Each generator has two ferrite cores, a transformer's and a choke's. Both are 90 mm tall and made of two halves. Two M4 rods pull each core down onto its base, and we need the bar across the top that the rods act on. That makes 600 a year.

The datum is the centre of the core's top face, which is 30 × 90 mm. The rods stand on its long centreline, 51 mm to either side. A rubber pad, 20 × 88 mm and 1 mm thick, lies between core and bar. The rods end 13.6 mm above the core, and their nuts are 5 mm high. Coil leads rise 19 mm to each side of the centreline.

The bar's top also carries a stick-on cable mount, 19 mm square, in the middle, and on the choke a second one 30 mm along. The coils work at 25 kHz, in halls of up to 35 °C.

The bar has to press evenly on brittle ferrite, next to coils that work at 25 kHz. G10 glass laminate is stiff and carries no eddy currents. It is routed from 6.35 mm sheet, and one shape serves both cores.

It is 20 mm wide, which seats the 19 mm cable mounts and stays clear of the leads. The length of 118 mm leaves 5.75 mm of material beyond each 4.5 mm rod hole.

The rods pull outside the core, so the bar bends most in the middle. With the pad's pressure spread evenly, each 100 N in a rod gives 100 × (51 − 22) = 2,900 N·mm there. The section has 20 × 6.35² / 6 = 134 mm³, so the stress is 22 MPa, which is low for this laminate.

In truth the pressure is not even. Spread so, each 100 N would bow the bar by about 0.3 mm over the pad's length (at 18 GPa), and the pad gives far less than that. It therefore presses mostly towards its ends, and 22 MPa is an upper limit. The core's outer legs, which begin 35 mm from the middle, stand under those ends and take the load straight down. So the bar falls short of pressing evenly, but the ferrite bears it: if all of each 100 N came down on the 9 × 20 mm of pad over one leg, that would be 0.6 MPa, and ferrite stands over 100 MPa in compression.

Pad, bar and nut stack up to 1 + 6.35 + 5 = 12.35 mm. The rods then stand about 1.3 mm out of their nuts.

The part in CadQuery (millimetres):

```python
"""Transformer yoke. The choke has the same.

The origin is the centre of the bar's underside, 1 mm (the pad) above the core's top face; y runs along the bar.
"""

import cadquery as cq

SIDES = (-1, 1)
CLEAR = {3: 3.4, 4: 4.5, 5: 5.5}  # clearance holes
EC90 = dict(width=90, height=45, depth=30, post=30, window=70, room=35.5)  # one core half; the coils also fit its limits: post 31, window 68.5, room 35
YOKE_W = 20
YOKE_T = 6.35
TIE_OFFSET = 6
TIE_YS = [s * (EC90["width"] / 2 + TIE_OFFSET) for s in SIDES]


bar = (
    cq.Workplane("XY")
    .box(YOKE_W, 2 * TIE_YS[1] + 16, YOKE_T, centered=(True, True, False))
    .edges("|Z")
    .fillet(4)
    .faces(">Z")
    .workplane(origin=(0, 0, YOKE_T))
    .pushPoints([(0, y) for y in TIE_YS])
    .hole(CLEAR[4])
)

result = bar
```
